- Main frame of a folding camera quadcopter flown over grass and dust; 300,000 a year.
- Datum: centreline at floor level, nose towards −y, mm.
- Arm hinges, upright: front (±21.3, −32.5), eyes z 34.7–40.3; rear (±23.2, 29.8), eyes z 8.2–15.3. Bores 4.3.
- Open arms, 12.5 wide and 10.6 round the hinge, point 29° ahead of crosswise in front, 31.5° behind it at the rear. They fold 118° back and 121.5° forward.
- Landing: 8 N on one foot, 79 from its hinge.
- Battery 29.8 x 69.5 x 11 enters at the tail; home, its front is at y −22.2, its underside at z 14.8.
- Flight board: underside z 29.5, holes (±10.5, −32.5), (±10.5, 9.5).
- Belly cover: outer face z 7, holes (±11, −45), (±13.2, 34.4).
- Camera tilts about y −57.5, z 17.5; its cradle plate's front is at y −47.75.
- Top shell meets it at z 40.5, 28 and 15.6, stepping at y −12.4 and 13.5.
- Nose lens and LED board meet at y −69.6.

One piece should hold all four hinges, so that their spacing comes from one mould. It is injection moulded in ABS, with 1.0 mm walls in the cowl and 1.0 to 1.8 mm round the battery, where the draft thickens them upwards. The two corners where the bay narrows, at y 11.6, are thicker, 2.0 to 2.9 mm, and the battery's two side guides, at y −19.4 to −15.4, make up to 4 mm with the wall behind them. All four places may show sink marks.

- **Hinges:** each post is 4.1 mm at its tip, 0.2 mm under the bore, and stands 0.1 mm above the eye. A screw passes up through it into the top shell without clamping the arm. The eye's rim turns on a land 10.4 mm across, a cross of ribs in front and a disc at the rear, so the post does not take the landing moment alone.
- **Stops:** the slots follow the arm's outline through its whole swing, and their ends stop it open and folded.
- **Deck:** a 1.1 mm deck at z 26 leaves 0.2 mm over the battery and carries the flight board on bosses. Windows in it let air reach both.
- **Sides:** the slanted gills need one side core on each side. Everything else is formed from above and below.

CAD program (FreeCAD, mm):

```python
"""Lower body."""

import math

import FreeCAD as App
import Part
from FreeCAD import Vector


class End:
    def __init__(self, way, sweep, fold, floor, root_low, root_high):
        self.way, self.sweep, self.fold = way, sweep, fold
        self.floor, self.root_low, self.root_high = floor, root_low, root_high


DRAFT = 1.0
CORE_DRAFT = 0.75
SHORT_PILOT = 1.1
MEDIUM_LENGTH = 5
LONG_CLEAR, LONG_SINK = 1.9, 3.6
SINK = 1.2
CUP_H = 2.2
BOSS_D = 3.0
ROTOR_X, ROTOR_Y = 83.5, 75
FRONT = End(way=-1, sweep=29, fold=118, floor=30.5, root_low=4.2, root_high=9.8)
REAR = End(way=1, sweep=31.5, fold=121.5, floor=3, root_low=5.2, root_high=12.3)
ARM_W = 12.5
EYE, EYE_R, EYE_BORE, EYE_TUBE = (-75, 7), 5.3, 4.3, 6.4
ELBOW = (-63.5, 0)
POST_PLAY = 0.2
HINGE_PLAY = 0.1
LAND_D = 10.4
LAND_RIB_T = 1.2
GLUE_GAP = 0.1
WALL = 1.2
TUB_WALL = 1.0
NOSE_Y, NOSE_CORNER = -76, (30, -70)
COWL_SEAM, WAIST_SEAM, SHOULDER_SEAM, BELLY_Z = 40.5, 28, 15.6, 7
SIDE_DRAFT, SEAM_GAP = 1.5, 0.08
WAIST_X = 19.2
WAIST_Y = -12.6
SHOULDER = [(WAIST_X, 13.5), (28.8, 24.5), (28.8, 33.5), (17, 47.5)]
BELLY_Y = -49.5
CHIN_ROWS = [(-77, 38.0, 15.0, 36.0, 23.0, 0.66), (-65, 30.2, 15.5, 29.2, 25.9, 0.62), (-53, 25.8, 16.0, 25.2, 27.0, 0.62),
             (-41, 24.6, 16.0, 24.2, 27.5, 0.62), (-29, 24.6, 16.0, 24.2, 27.7, 0.62), (-17, 24.6, 16.0, 24.2, 27.3, 0.62),
             (-5, 24.6, 16.0, 24.2, 26.0, 0.62)]
BUTTON_Y = -15
GILL = [(7.0, 26), (9.0, 27), (12.4, 17.5), (10.2, 17.5)]
GILL_LIP, GILL_LIP_T = [(9, WAIST_SEAM), (12.9, 17), (14.2, 17), (14.2, WAIST_SEAM)], 0.6
LENS_TOP = [(0, 43.8), (4, 43.9), (8, 44.4), (12, 45.9), (16.5, 46.4), (20.4, 44.7), (22.1, COWL_SEAM + 0.3)]
LENS_BOTTOM = [LENS_TOP[-1], (20, 37.6), (15.5, 36.4), (11, 37), (5.5, 38), (0, 38.3)]
LENS_BACK = -69.6
LENS_TAB = (8, 1.1, 36.2)
LED_Z = 41.6
DECK_LOW, DECK_HIGH, BAY_X, BAY_WALL = 26, 27.1, 15.5, 1.2
NOSE_SCREWS = [(12.5, -65.5), (20.5, -54)]
NOSE_SCREW_Z = 37
NOSE_BOSS_D, SPIGOT_H = 4, 1  # the top shell's nose bosses enter the lower body's
BELLY_SCREWS = [(11, -44.95), (13.2, 34.4)]
RAIL_TOP = 14.7
DECK_WINDOWS = {-3: (22, 17), 28: (18, 27)}  # by their y
BOARD_Z = 29.5
BOARD_SCREWS = [(10.5, -32.5), (10.5, 9.5)]
NOSE_BOARD_W, NOSE_BOARD_H, NOSE_BOARD_T = 38, 6.4, 0.8
WIFI_AT = (-15, -59.7, 33)
WIFI_SLEEVE_D = 3
WIFI_SLEEVE_L = 12
PLUG_Y = -24.3
PLUG_W = 8
PLUG_T = 4
BATTERY_W = 29.8
BATTERY_FRONT = -22.2
BATTERY_LOW = 14.8
TILT_Z = 17.5
CHEEK_X = 10
CHEEK_T = 2.8
CHEEK_R = 6.2
LUG_T = 1.2


def tan(degrees):
    return math.tan(math.radians(degrees))


def polar(r, degrees, about=(0, 0)):
    return about[0] + r * math.cos(math.radians(degrees)), about[1] + r * math.sin(math.radians(degrees))


def paired(points):
    """Each point and its twin on the other side."""
    return [(s * x, y) for x, y in points for s in (1, -1)]


def symmetric(half):
    """A whole outline from its +x half."""
    return [*half, *((-x, y) for x, y in reversed(half) if x)]


def rectangle(x0, x1, y0, y1):
    return [(x0, y0), (x1, y0), (x1, y1), (x0, y1)]


def inset(points, by):
    """The polygon with each side moved inward."""
    ring = list(zip(points[-1:] + points[:-1], points, points[1:] + points[:1]))
    turn = math.copysign(1, sum(b[0] * c[1] - c[0] * b[1] for _, b, c in ring))
    moved = []
    for a, b, c in ring:
        m, n = (Vector(p[1] - q[1], q[0] - p[0], 0).normalize() * turn for p, q in ((a, b), (b, c)))
        corner = Vector(b[0], b[1], 0) + (m + n) * (by / (1 + m.dot(n)))
        moved.append((corner.x, corner.y))
    return moved


def polygon(points):
    """A flat face from its corners in space."""
    return Part.Face(Part.makePolygon([*points, points[0]]))


def prism(outline, z0, z1, draft=DRAFT):
    """The outline at z0, narrowing toward z1."""
    low, high = ([Vector(x, y, z) for x, y in inset(outline, abs(z - z0) * tan(draft))] for z in (z0, z1))
    sides = [(low[k - 1], low[k], high[k], high[k - 1]) for k in range(len(outline))]
    return Part.Solid(Part.Shell([polygon(corners) for corners in (low, high, *sides)]))


def block(x0, x1, y0, y1, z0, z1, draft=0):
    return prism(rectangle(x0, x1, y0, y1), z0, z1, draft)


def post(at, d, z0, z1, draft=CORE_DRAFT):
    """A round post or core pin, d across at z1 and growing toward z0."""
    h, base, way = abs(z1 - z0), Vector(at[0], at[1], z0), Vector(0, 0, 1 if z1 > z0 else -1)
    if draft:
        return Part.makeCone(d / 2 + h * tan(draft), d / 2, h, base, way)
    return Part.makeCylinder(d / 2, h, base, way)


def swept(points, way):
    """A polygon in space, pushed along a vector."""
    return polygon([Vector(*p) for p in points]).extrude(Vector(*way))


def mirrored(solids):
    return [*solids, *(s.mirror(Vector(0, 0, 0), Vector(1, 0, 0)) for s in solids)]


def tangents(a, ra, b, rb):
    """The four points at which a belt leaves two circles."""
    way, spread = math.degrees(math.atan2(b[1] - a[1], b[0] - a[0])), math.degrees(math.acos((ra - rb) / math.dist(a, b)))
    return [polar(ra, way - spread, a), polar(rb, way - spread, b), polar(rb, way + spread, b), polar(ra, way + spread, a)]


def link(x0, x1, y, r, z):
    """The outline round two equal circles."""
    at = lambda px, py: Vector(px, py, z)
    return Part.Wire([Part.LineSegment(at(x0, y - r), at(x1, y - r)).toShape(),
                      Part.Arc(at(x1, y - r), at(x1 + r, y), at(x1, y + r)).toShape(),
                      Part.LineSegment(at(x1, y + r), at(x0, y + r)).toShape(),
                      Part.Arc(at(x0, y + r), at(x0 - r, y), at(x0, y - r)).toShape()])


def arm_place(end):
    """Where the arm of that end stands on the left."""
    return App.Placement(Vector(ROTOR_X, end.way * ROTOR_Y, end.floor), App.Rotation(Vector(0, 0, 1), end.way * end.sweep))


def arm_point(end, x, y):
    """A point of the arm in the product; the arm's y counts toward its eye."""
    p = arm_place(end).multVec(Vector(x, -end.way * y, 0))
    return p.x, p.y


def hinge_at(end):
    return arm_point(end, *EYE)


def flanks(by=0):
    """The beam's two sides from the pod to the eye: the outer one and the one on the eye's side."""
    half = ARM_W / 2 - by
    elbow_in, eye_in, eye_out, elbow_out = tangents(ELBOW, half, EYE, EYE_R - by)
    corner = lambda p, q, y: (p[0] + (y - p[1]) * (q[0] - p[0]) / (q[1] - p[1]), y)
    return [(0, -half), corner(elbow_out, eye_out, -half), eye_out], [(0, half), corner(elbow_in, eye_in, half), eye_in]


def bezier(points):
    curve = Part.BezierCurve()
    curve.setPoles(points)
    return curve.toShape()


def chin_section(row, by):
    """Across the underside of the cowl."""
    y, keel, x1, z1, half, full = row
    at, up = lambda x, z: Vector(x, y, z), by * (1.25 if y < -60 else 1.05)
    low, side = at(x1, z1 + up), at(half - by, COWL_SEAM + 1)
    lobe = [low, at(x1 + full * (side.x - x1), low.z), at(side.x, side.z - full * (side.z - low.z)), side]
    other = lambda p: at(-p.x, p.z)
    belly = Part.BSplineCurve()
    belly.interpolate(Points=[other(low), at(0, keel + up), low], InitialTangent=Vector(1, 0, 0), FinalTangent=Vector(1, 0, 0))
    return Part.Wire([belly.toShape(), bezier(lobe), Part.LineSegment(side, other(side)).toShape(),
                      bezier([other(p) for p in reversed(lobe)])])


def chin(by=0):
    return Part.makeLoft([chin_section(row, by) for row in CHIN_ROWS], True, False, False, 8)


def body_prism(by, z0, z1):
    """The round nose and the cowl's slanted ends at z0, narrowing toward z1."""
    wide = NOSE_CORNER[0] + 3
    half = [NOSE_CORNER, (wide, WAIST_Y - wide + WAIST_X), (WAIST_X, WAIST_Y)]
    points = inset(symmetric(half), by)
    (x, y), (far_x, far_y) = points[:2]
    # the sides run on past the nose, and a cone rounds it
    front = NOSE_Y - 5
    ahead = (x - (far_x - x) * (y - front) / (far_y - y), front)
    sides = prism(symmetric([ahead, *points[1:3]]), z0, z1, SIDE_DRAFT)
    tip, h = NOSE_Y + by, abs(z1 - z0)
    r = (x ** 2 + (y - tip) ** 2) / (2 * (y - tip))
    return sides.common(Part.makeCone(r, r - h * tan(SIDE_DRAFT), h, Vector(0, tip + r, z0), Vector(0, 0, z1 - z0)))


def seam_inset(z):
    """The plans are given at the waist's seam; the draft narrows them above and below it."""
    return abs(z - WAIST_SEAM) * tan(SIDE_DRAFT)


def shoulder_plan():
    (x, y), (far_x, far_y) = SHOULDER[:2]
    return symmetric([(x - 1.2, y - 1.2 * (far_y - y) / (far_x - x)), *SHOULDER[1:]])


def below_top_shell(gap=0):
    """All that lies below the stepped seam between the shells."""
    line = [(-130, COWL_SEAM), (WAIST_Y, COWL_SEAM), (WAIST_Y + 0.5, WAIST_SEAM), (SHOULDER[0][1] - 0.2, WAIST_SEAM),
            (SHOULDER[0][1] + 0.3, SHOULDER_SEAM), (100, SHOULDER_SEAM), (100, -40), (-130, -40)]
    return swept([(-80, y - gap, z) for y, z in line], (160, 0, 0))


def lens_prism(y0, y1):
    """The nose's window, from y0 to y1."""
    half = [*LENS_TOP, *LENS_BOTTOM[1:]]
    outline = Part.BSplineCurve()
    outline.interpolate(Points=[Vector(x, y0, z) for x, z in symmetric(half)], PeriodicFlag=True)
    return Part.Face(Part.Wire([outline.toShape()])).extrude(Vector(0, y1 - y0, 0))


def hinge_post(at, d, z0, z1):
    """A post with a lead-in at its tip."""
    solid = post(at, d, z0, z1)
    tip = [e for e in solid.Edges if isinstance(e.Curve, Part.Circle) and abs(e.Curve.Center.z - z1) < 0.01]
    return solid.makeChamfer(0.3, tip)


def seat_z(end):
    return end.floor + end.root_low - HINGE_PLAY


def hinge_screw_z(end):
    """Where the head of a hinge's screw bears."""
    return seat_z(FRONT) - WALL if end is FRONT else BELLY_Z


def post_top(end):
    """The lower body's post runs through the whole eye, and the top shell's boss stands on it."""
    return end.floor + end.root_high + HINGE_PLAY


def arm_sweep(end):
    """The slot in which an arm's root swings; its two ends are the stops."""
    outer, inner = flanks(-0.02)
    reach = lambda line: [(-40, line[0][1]), *line[1:]]

    def turned(point, angle):
        p = App.Rotation(Vector(0, 0, 1), angle).multVec(Vector(point[0] - EYE[0], point[1] - EYE[1], 0))
        return arm_point(end, EYE[0] + p.x, EYE[1] + p.y)

    fan = [*(turned(p, 0) for p in reversed(reach(outer))), turned((-30, 0), end.fold / 2), *(turned(p, end.fold) for p in reach(inner))]
    return prism(inset(fan, -10 * tan(DRAFT)), seat_z(end) + 10, seat_z(end))


def tub(by=0):
    """The lower half of the cowl."""
    return chin(by).common(body_prism(by + seam_inset(COWL_SEAM), COWL_SEAM + (0.5 if by else 0), 20))


def hull():
    """The box round the battery bay; it rises to the cowl's seam behind the front arms."""
    plan = inset(rectangle(-WAIST_X, WAIST_X, BELLY_Y - 0.3, SHOULDER[0][1] + 2), -seam_inset(COWL_SEAM))
    return prism(plan, COWL_SEAM, BELLY_Z, SIDE_DRAFT).cut([
        block(-30, 30, BELLY_Y - 5, WAIST_Y - 1.6, DECK_HIGH, COWL_SEAM + 1),
        block(-30, 30, SHOULDER[0][1] + 0.8, 30, SHOULDER_SEAM + 1, BELLY_Z - 1, DRAFT)])


def deck_room():
    x = WAIST_X - WALL + 0.2
    return block(-x, x, WAIST_Y - 6, SHOULDER[0][1] + 3, COWL_SEAM + 1, DECK_HIGH, DRAFT)


def shoulder_tray(by=0):
    """The lower body's part of the two rear hinge housings."""
    return prism(inset(shoulder_plan(), by), SHOULDER_SEAM + (0.5 if by else 0), BELLY_Z + by * 0.9, SIDE_DRAFT)


def bay():
    """The room under the deck, open downward: wide in front, the battery's guide behind."""
    front, x = BELLY_Y + WALL + 0.3, WAIST_X - seam_inset(BELLY_Z) - WALL + 0.2
    plan = symmetric([(x, front), (x, SHOULDER[0][1] - 1.9), (BAY_X, SHOULDER[0][1] - 1.9), (BAY_X, 60)])
    return prism(plan, BELLY_Z - 2, DECK_LOW, CORE_DRAFT)


def camera_window():
    x = CHEEK_X + CHEEK_T + 0.4
    return block(-x, x, BELLY_Y - 1, BELLY_Y + 2.5, BELLY_Z - 1, TILT_Z + CHEEK_R + 0.5, CORE_DRAFT)


def body_wells():
    """Cut from below: the ways to the shell screws."""
    return mirrored([*(post(at, LONG_SINK, 20, NOSE_SCREW_Z) for at in NOSE_SCREWS), post(hinge_at(FRONT), LONG_SINK, 20, hinge_screw_z(FRONT))])


def rear_boss():
    """It takes the belly cover's rear screw, and continues that cover's rail, on which the battery slides."""
    x, y = BELLY_SCREWS[1]
    z0, z1 = RAIL_TOP - 0.1, BELLY_Z + CUP_H
    return Part.makeLoft([link(x, BAY_X - 0.9, y, BOSS_D / 2 - (z0 - z) * tan(CORE_DRAFT), z) for z in (z0, z1)], True, True)


def deck_windows():
    """Cut from above: through these the mould forms the tops of the rear bosses."""
    x, y = BELLY_SCREWS[1]
    return mirrored([block(x - 2.2, BAY_X + 0.1, y - 2.2, y + 2.2, DECK_HIGH + 1, RAIL_TOP - 0.1, CORE_DRAFT)])


def antenna_saddles():
    x, y, z = WIFI_AT
    bed = Part.makeCylinder((WIFI_SLEEVE_D + GLUE_GAP) / 2, WIFI_SLEEVE_L + 2, Vector(x - 1, y, z), Vector(1, 0, 0))
    return [block(at - 0.6, at + 0.6, y - 2.7, y + 2.7, 25, z, CORE_DRAFT).cut(bed) for at in (x + 4.5, x + WIFI_SLEEVE_L - 1.5)]


def land_ribs():
    """A cross of ribs round the front post, on which the eye's rim turns."""
    (x, y), r, t = hinge_at(FRONT), LAND_D / 2, LAND_RIB_T / 2
    ribs = [block(x - a, x + a, y - b, y + b, DECK_HIGH - 0.3, seat_z(FRONT) + HINGE_PLAY, CORE_DRAFT) for a, b in ((r, t), (t, r))]
    room = chin(TUB_WALL / 2)
    return [rib.common(room) for rib in ribs]


def gill_lips():
    """A raised strip behind each gill."""
    x = WAIST_X + GILL_LIP_T
    strip = swept([(WAIST_X - 0.6, y, z) for y, z in GILL_LIP], (2, 0, 0))
    return mirrored([strip.common(block(-x, x, 0, 20, WAIST_SEAM, BELLY_Z, SIDE_DRAFT)).common(below_top_shell(SEAM_GAP))])


def gills():
    return mirrored([swept([(WAIST_X - 2, y, z) for y, z in GILL], (40, 0, 0))])


def deck_opening(y, width, length, corner=0):
    """A cutter through the deck, centred on x = 0."""
    h = WALL + 0.5
    box = Part.makeBox(width, length, h, Vector(-width / 2, y - length / 2, DECK_LOW - 0.01))
    if not corner:
        return box
    return box.makeFillet(corner, [e for e in box.Edges if e.BoundBox.ZLength > h / 2])


def make_lower_body():
    # what stands on the floor of the cowl
    stands = mirrored([
        *(post(at, NOSE_BOSS_D + 2, 20, COWL_SEAM, DRAFT).cut(post(at, NOSE_BOSS_D + 0.1, COWL_SEAM, COWL_SEAM - SPIGOT_H, 10)) for at in NOSE_SCREWS),
        post(hinge_at(FRONT), EYE_TUBE, 20, seat_z(FRONT), DRAFT),
        block(WAIST_X - 1, 29, -26.6, -24.8, 20, seat_z(FRONT), CORE_DRAFT),
        block(2.4, 3.7, LENS_BACK + 0.05, LENS_BACK + 4, 30, LED_Z - NOSE_BOARD_H / 2 - 0.05, CORE_DRAFT),
        block(2.4, 3.7, LENS_BACK + NOSE_BOARD_T + 0.05, LENS_BACK + 4, 30, LED_Z + 2, CORE_DRAFT),
        block(NOSE_BOARD_W / 2 + 0.05, NOSE_BOARD_W / 2 + 1.6, LENS_BACK + 0.15, LENS_BACK + 2.2, 30, COWL_SEAM, CORE_DRAFT)])
    stands += antenna_saddles()
    stands.append(block(-3, 3, LENS_BACK - LENS_TAB[1] - 1.15, LENS_BACK - LENS_TAB[1] - 0.05, 32, LENS_BOTTOM[-1][1] - 0.4, CORE_DRAFT))
    stands.append(block(-WAIST_X - 0.1, WAIST_X + 0.1, BELLY_Y - 0.4, WAIST_Y - 1.6, DECK_LOW - 2, DECK_HIGH, DRAFT))
    nose = stands[0].multiFuse(stands[1:]).common(chin(TUB_WALL / 2))

    body = tub().cut(tub(TUB_WALL)).cut(lens_prism(NOSE_Y - 1, LENS_BACK + 0.1))
    body = body.multiFuse(nose.Solids)
    # hull, battery bay and rear hinge trays
    body = body.multiFuse([hull().common(below_top_shell(SEAM_GAP)), *gill_lips()])
    body = body.cut(deck_room())
    tray = shoulder_tray().cut([shoulder_tray(WALL), block(-30, 30, 0, SHOULDER[0][1] + 0.45, BELLY_Z - 1, SHOULDER_SEAM + 1, DRAFT)])
    guide_box = block(-BAY_X - BAY_WALL - 0.1, BAY_X + BAY_WALL + 0.1, SHOULDER[0][1] - 1, SHOULDER[-1][1] - 0.3, BELLY_Z, DECK_HIGH, CORE_DRAFT)
    body = body.multiFuse([tray, guide_box])
    body = body.cut([bay(), camera_window()])
    body = body.cut(mirrored([arm_sweep(FRONT), arm_sweep(REAR)]))
    # hinge posts, the lands that the eyes turn on, and a foot round each rear screw
    body = body.multiFuse(mirrored([
        *(hinge_post(hinge_at(end), EYE_BORE - POST_PLAY, seat_z(end) - 0.5, post_top(end)) for end in (FRONT, REAR)),
        *(post(hinge_at(end), d, seat_z(end) - 0.5, seat_z(end) + HINGE_PLAY) for end, d in ((FRONT, EYE_TUBE - 0.2), (REAR, LAND_D))),
        *land_ribs(),
        post(hinge_at(REAR), 6, BELLY_Z + 0.5, BELLY_Z - 1.6, DRAFT).cut(post(hinge_at(REAR), LONG_SINK, 0, BELLY_Z, 0))]))
    # bosses for the board and the belly cover, side guides and stops for the battery
    guide = [(BATTERY_W / 2 + 0.2, -19.4), (WAIST_X - 1, -19.4), (WAIST_X - 1, -15.4), (WAIST_X - 2.4, -15.4), (BATTERY_W / 2 + 0.2, -18.2)]
    body = body.multiFuse([
        *(post(at, BOSS_D + 0.4, DECK_LOW + 0.5, BOARD_Z) for at in paired(BOARD_SCREWS)),
        post((0, BUTTON_Y), 2, DECK_LOW + 0.5, BOARD_Z),  # carries the board under the switch
        *mirrored([post(BELLY_SCREWS[0], BOSS_D, DECK_LOW + 0.5, BELLY_Z + CUP_H + LUG_T), rear_boss(),
                   prism(guide, DECK_LOW + 0.5, BATTERY_LOW + 3, CORE_DRAFT),
                   block(10, 11.3, BATTERY_FRONT - 5, BATTERY_FRONT, DECK_LOW + 0.5, BATTERY_LOW + 3, CORE_DRAFT)])])
    body = body.cut([*body_wells(), *deck_windows(), *gills()])
    body = body.cut([*(post(at, LONG_CLEAR, NOSE_SCREW_Z, COWL_SEAM, 0) for at in paired(NOSE_SCREWS)),
                     *mirrored([post(hinge_at(end), LONG_CLEAR, post_top(end), hinge_screw_z(end)) for end in (FRONT, REAR)])])
    body = body.cut([*(post(at, SHORT_PILOT, DECK_LOW - 1, BOARD_Z + 1, 0) for at in paired(BOARD_SCREWS)),
                     *(post(at, SHORT_PILOT, BELLY_Z, BELLY_Z + SINK + MEDIUM_LENGTH + 0.5, 0) for at in paired(BELLY_SCREWS))])
    # the deck's openings: cable way, battery plug, and windows that cool the board and the battery
    body = body.cut([deck_opening(-41.5, 16, 9, 2), deck_opening(PLUG_Y + 2, PLUG_W + 0.4, PLUG_T + 4.4),
                     *(deck_opening(y, *size, 2) for y, size in DECK_WINDOWS.items())])
    return body.removeSplitter()


result = make_lower_body()
Part.show(result)
```
